Outer ring of a 400 g classroom robot. It takes every wall impact (0.5 J) and carries chassis and cover. Datum: floor, robot's axis; front is −y.
- Circuit board: radius 55, top face at z 16.5, enters from below; 2.7 mm holes at (±36.5, ±36.5).
- Hexagon posts, 5 across flats, at (±42.5, −28), standing on the board.
- Cover: skirt of radius 60.6 to 62.2, reaching from z 33 down to 28. At ±x, barbs 14° long and 2.8 high reach radius 63.6. Squeezing the sides must free them. At the front the cover is notched to fit over the ring's bezel: 66.6 wide, round-ended, up to z 44.4 and open below.
- Tyres: within radius 57.8, |y| under 21.5; they enter from below.
- Floor plate: radius 56.7, underside at z 2.3.
- Range module, centred at z 33: board front y −35, holes 41 x 16; two cans, 16.2 across, at x ±13.4, fronts at y −47.
- Rear charging socket: mouth y 55.5, z 17.75; plug body 10.6 x 8.5.
- Overall at most 145 across. 400 a year, indoors.

The ring must be the first thing that a wall meets, so its 2.4 mm wall bulges to radius 65 at z 26, beyond cover and tyres. PETG is tough enough for repeated knocks. At 400 a year, with catch pockets undercut in the rim, printing beats a mould. It is printed foot down.

The rim's groove leaves the skirt 0.3 mm each side. Pockets catch the barbs by 1.1 mm. The inner lip backs the skirt except over 44° at each side, where a squeeze can move it inward.

Four lugs with heat-set inserts bear on the board's top face, and a rib under each centres the board within 0.3 mm. Two eyes of 6.2 mm run on the front posts and guide the chassis in.

The bezel's funnel opens from 48 mm wide at the cans to about 60 at its mouth. Four bosses seat the module. The rear hole, 14 x 9.2, lets the plug's body through, because the socket lies 9 mm inside the outer face.

The part in CadQuery (millimetres):

```python
"""Bumper. Origin on the floor, on the robot's axis."""

from math import atan2, cos, degrees, hypot, radians, sin, sqrt
import cadquery as cq

SIDES = (1, -1)
PRINT_GAP, LEAD_IN = 0.3, 0.5
TAPPING_PILOT = 1.6  # for the 2 x 6 tapping screws
BUMPER_R, BELLY_Z, BELLY_R = 65, 26, 64
BUMPER_WALL = 2.4
CLEARANCE, RIM_Z = 2.3, 33
FOOT_FILLET, RIM_FILLET = 3, 0.8
OPENING_R, OPENING_H = 57, 2
WHEEL_PASS_R, WHEEL_PASS_W = 58.1, 48  # the tyres enter from below
LIP_T, LIP_H, LEDGE_T = 2, 2.4, 1.2  # inner lip and floor of the dome's groove
LIP_LAND, LIP_RAMP, LEDGE_RELIEF = 0.6, 1, 0.8  # the lip's upright foot and its lead-in; the floor is cut back beside the tyres
LUG_AT, LUG_W, LUG_H, INSERT_D = 36.5, 8, 5, 3.5  # four lugs with M2.5 heat-set inserts carry the lower board
LUGS = [(s * LUG_AT, t * LUG_AT) for t in SIDES for s in SIDES]
RIB_T, RIB_Z, EYE_D, EYE_W, EYE_H = 2.4, 8, 6.2, 9.4, 2.4  # ribs and two eyes guide the chassis in
CHARGE_HOLE_W, CHARGE_HOLE_H = 14, 9.2  # passes the 10.6 x 8.5 overmould of a micro-USB plug
BEZEL_W, BEZEL_H, BEZEL_PROUD, BEZEL_FILLET = 66, 22.2, 0.7, 0.9
MOUTH_W, MOUTH_H, MOUTH_Y, MOUTH_FILLET = 60, 17.8, -57, 0.6
THROAT_W, THROAT_H, THROAT_Y, THROAT_T = 48, 17.4, -45, 1.6
DOME_R = 63
DOME_WALL = 1.6
SKIRT_H, SKIRT_STEP = 5, 0.8
SKIRT_R = DOME_R - SKIRT_STEP
BARB, BARB_H, BARB_PLAY, BARB_ARC, SQUEEZE_ARC = 1.4, 2.8, 0.4, 14, 44
BOARD_R = 55
BOARD_T = 1.6
LOWER_TOP = 16.5
LOWER_Z = LOWER_TOP - BOARD_T
POST_X = 42.5
POST_Y = 28
POSTS = [(s * POST_X, t * POST_Y) for t in SIDES for s in SIDES]
CAN_D = 16.2
CAN_H = 12
CAN_X = 13.4
CAN_FRONT = -47
RANGE_HOLES_W, RANGE_HOLES_H, RANGE_BOSS_D = 41, 16, 4.6
RANGE_Y = CAN_FRONT + CAN_H
MICRO_H = 2.5


def belly(z, off=0):
    """Radius of the bumper's bowed wall at height z, moved outward by off."""
    return BUMPER_R - BELLY_R + sqrt((BELLY_R + off) ** 2 - (z - BELLY_Z) ** 2)


def sector(start):
    """The upright plane through the robot's axis at that angle from +x."""
    a = radians(start)
    return cq.Workplane(cq.Plane((0, 0, 0), (cos(a), sin(a), 0), (sin(a), -cos(a), 0)))


def bezel_blank():
    """The bezel before its funnel is cut: its face follows the bumper's bow, a little proud of it."""
    low, high = RIM_Z - BEZEL_H, RIM_Z + BEZEL_H
    outline = (
        cq.Workplane("XZ", origin=(0, THROAT_Y + THROAT_T, RIM_Z))
        .slot2D(BEZEL_W, BEZEL_H)
        .extrude(BUMPER_R)
    )
    return (
        cq.Workplane("XZ")
        .moveTo(belly(low, BEZEL_PROUD), low)
        .threePointArc((belly(RIM_Z, BEZEL_PROUD), RIM_Z), (belly(high, BEZEL_PROUD), high))
        .lineTo(0, high)
        .lineTo(0, low)
        .close()
        .revolve(360, (0, 0, 0), (0, 1, 0))
        .intersect(outline)
        .faces("<Y")
        .edges()
        .fillet(BEZEL_FILLET)
    )


def on_mouth(edge):
    """Whether the edge is where the funnel meets the bezel's face."""
    points = [edge.positionAt(t) for t in (0, 0.5, 1)]
    return all(
        hypot(p.x, p.y) > belly(p.z, BEZEL_PROUD) - 0.1 and abs(p.z - RIM_Z) < MOUTH_H / 2 + 0.5
        for p in points
    )


groove_z, groove_out, groove_in = RIM_Z - SKIRT_H, SKIRT_R + PRINT_GAP, SKIRT_R - DOME_WALL - PRINT_GAP
lip_r, ledge_z, wall_top, wall_foot = groove_in - LIP_T, groove_z - LEDGE_T, groove_z - SKIRT_H, CLEARANCE + 2 * OPENING_H

# Wall and groove; the ramp on the inner lip leads the dome's skirt in while the barbs hold it pressed inward
outline = (
    cq.Workplane("XY")
    .moveTo(belly(CLEARANCE), CLEARANCE)
    .threePointArc((belly(BELLY_Z), BELLY_Z), (belly(RIM_Z), RIM_Z))
    .polyline(
        [
            (groove_out + SKIRT_STEP, RIM_Z),
            (groove_out, RIM_Z - SKIRT_STEP),
            (groove_out, groove_z),
            (groove_in, groove_z),
            (groove_in, groove_z + LIP_LAND),
            (groove_in - LIP_RAMP, groove_z + LIP_H),
            (lip_r, groove_z + LIP_H),
            (lip_r, ledge_z),
            (belly(wall_top, -BUMPER_WALL), wall_top),
        ],
        includeCurrent=True,
    )
    .threePointArc(
        (belly(LOWER_TOP, -BUMPER_WALL), LOWER_TOP),
        (belly(wall_foot, -BUMPER_WALL), wall_foot),
    )
    .lineTo(OPENING_R, CLEARANCE + OPENING_H)
    .lineTo(OPENING_R, CLEARANCE)
    .close()
    .val()
)
section = (
    cq.Sketch()
    .face(outline)
    .vertices(cq.selectors.NearestToPointSelector((belly(CLEARANCE), CLEARANCE, 0)))
    .fillet(FOOT_FILLET)
    .reset()
    .vertices(cq.selectors.NearestToPointSelector((belly(RIM_Z), RIM_Z, 0)))
    .fillet(RIM_FILLET)
    .reset()
)
bumper = cq.Workplane("XZ").placeSketch(section).revolve(360, (0, 0, 0), (0, 1, 0))

# Catch pockets; the inner lip backs the skirt but for a short arc beside them, where a firm squeeze frees the dome
for side in (0, 180):
    pocket = (
        sector(side - BARB_ARC / 2 - 2)
        .moveTo(SKIRT_R, groove_z)
        .rect(BARB + 0.2, BARB_H + BARB_PLAY, centered=False)
        .revolve(BARB_ARC + 4, (0, 0, 0), (0, 1, 0))
    )
    squeeze = (
        sector(side - SQUEEZE_ARC / 2)
        .polyline(
            [
                (lip_r - 1, groove_z - SKIRT_H / 2),
                (lip_r + LEDGE_RELIEF, groove_z - SKIRT_H / 2),
                (lip_r + LEDGE_RELIEF, groove_z),
                (lip_r + LIP_T + 1, groove_z),
                (lip_r + LIP_T + 1, groove_z + SKIRT_H),
                (lip_r - 1, groove_z + SKIRT_H),
            ]
        )
        .close()
        .revolve(SQUEEZE_ARC, (0, 0, 0), (0, 1, 0))
    )
    bumper = bumper.cut(pocket).cut(squeeze)

# Way for the tyres
wheel_pass = (
    cq.Workplane("XY")
    .circle(WHEEL_PASS_R)
    .extrude(LOWER_Z)
    .intersect(cq.Workplane("XY").box(2 * BUMPER_R, WHEEL_PASS_W, LOWER_Z, centered=(True, True, False)))
)
bumper = bumper.cut(wheel_pass)

# Four lugs for the lower board, and two eyes that run on the front posts and so lead the range module's socket onto its pins
for places, width, height, hole, lead_in in (
    (LUGS, LUG_W, LUG_H, INSERT_D, 0.2),
    (POSTS[2:], EYE_W, EYE_H, EYE_D, LEAD_IN),
):
    for x, y in places:
        reach = belly(LOWER_TOP, -1) - hypot(x, y)
        lug = (
            cq.Workplane(cq.Plane((x, y, LOWER_TOP), (x, y, 0), (0, 0, 1)))
            .moveTo(0, -width / 2)
            .lineTo(reach, -width / 2)
            .lineTo(reach, width / 2)
            .lineTo(0, width / 2)
            .threePointArc((-width / 2, 0), (0, -width / 2))
            .close()
            .extrude(height)
        )
        bore = cq.Workplane("XY", origin=(x, y, LOWER_TOP)).circle(hole / 2).extrude(height)
        cone = cq.Solid.makeCone(
            hole / 2 + lead_in, hole / 2, lead_in, cq.Vector(x, y, LOWER_TOP), cq.Vector(0, 0, 1)
        )
        bumper = bumper.union(lug).cut(bore).cut(cq.Workplane(obj=cone))

# Under each lug, a rib that leads the lower board in and centres it
for x, y in LUGS:
    rib = (
        sector(degrees(atan2(y, x)))
        .polyline(
            [
                (belly(wall_foot, -1), wall_foot - 1),
                (belly(LOWER_TOP, -1.5), LOWER_TOP + 1),
                (BOARD_R + PRINT_GAP, LOWER_TOP + 1),
                (BOARD_R + PRINT_GAP, RIB_Z),
                (OPENING_R + 1, CLEARANCE + OPENING_H),
            ]
        )
        .close()
        .extrude(RIB_T / 2, both=True)
    )
    bumper = bumper.union(rib)

# Bezel with its funnel and the holes for the two cans
funnel = cq.Solid.makeLoft(
    [
        cq.Workplane("XZ", origin=(0, y, RIM_Z)).slot2D(width, height).val()
        for y, width, height in (
            (THROAT_Y, THROAT_W, THROAT_H),
            (MOUTH_Y, MOUTH_W, MOUTH_H),
            (-BUMPER_R - 2, MOUTH_W + 1, MOUTH_H + 0.2),
        )
    ],
    True,
)
bumper = bumper.union(bezel_blank()).cut(cq.Workplane(obj=funnel))
bumper = bumper.edges().filter(on_mouth).fillet(MOUTH_FILLET)
cans = (
    cq.Workplane("XZ")
    .pushPoints([(s * CAN_X, RIM_Z) for s in SIDES])
    .circle(CAN_D / 2 + PRINT_GAP)
    .extrude(-CAN_FRONT)
)
bumper = bumper.cut(cans)

# Behind the bezel: lead-ins for the cans, and four bosses that seat the range module; the upper two take its screws
for s in SIDES:
    cone = cq.Solid.makeCone(
        CAN_D / 2 + PRINT_GAP + LEAD_IN,
        CAN_D / 2 + PRINT_GAP,
        LEAD_IN,
        cq.Vector(s * CAN_X, THROAT_Y + THROAT_T, RIM_Z),
        cq.Vector(0, -1, 0),
    )
    bumper = bumper.cut(cq.Workplane(obj=cone))
bosses = (
    cq.Workplane("XZ", origin=(0, RANGE_Y, RIM_Z))
    .rarray(RANGE_HOLES_W, RANGE_HOLES_H, 2, 2)
    .circle(RANGE_BOSS_D / 2)
    .extrude(RANGE_Y - THROAT_Y - THROAT_T + LEAD_IN)
)
pilots = (
    cq.Workplane("XZ", origin=(0, RANGE_Y, RIM_Z + RANGE_HOLES_H / 2))
    .pushPoints([(s * RANGE_HOLES_W / 2, 0) for s in SIDES])
    .circle(TAPPING_PILOT / 2)
    .extrude(6)
)
bumper = bumper.union(bosses).cut(pilots)

# Hole for a micro-USB plug, through which the charge lamp shows
charge_hole = (
    cq.Workplane("XZ", origin=(0, 0, LOWER_TOP + MICRO_H / 2))
    .rect(CHARGE_HOLE_W, CHARGE_HOLE_H)
    .extrude(-2 * BUMPER_R)
    .edges("|Y")
    .fillet(2.5)
)
bumper = bumper.cut(charge_hole)

result = bumper
```
